A lithium pouch battery stands on edge inside a rigid hood in a small robot that gets rammed and dropped.

- Pack: 14 x 48 on top, with edges rounded to 1.5.
- The hood's flat roof lies 1.5 above the pack and is about 14.6 x 48.7 inside.
- Two pads fill this gap, centred 15 to each side of the pack's middle.
- They must stop the pack rattling, let it swell a little with age, and have no hard edges.
- They stay on the pack when the hood is lifted off.
- 2,000 a year.

The gap is 1.5 mm and the pack must be held without play, so the pad is 2 mm foam, squeezed by a quarter. That leaves it room to give further when the pouch swells, which a rigid spacer would not.

Each pad is 12 x 8. The 12 spans the 11 mm flat between the pack's rounded edges. Two short pads, 30 apart, hold the pack down toward both ends. The corners have a 1 mm radius so that they do not lift.

The pad is a plain outline cut from self-adhesive sheet and stuck on the pack.

The part in build123d (millimetres):

```python
"""Battery pad."""

from build123d import *

PAD_SIZE = (12, 8)
PAD_T = 2
size = PAD_SIZE
thickness = PAD_T
radius = 1

with BuildPart() as foam:
    with BuildSketch():
        RectangleRounded(*size, radius)
    extrude(amount=thickness)

result = foam.part
```
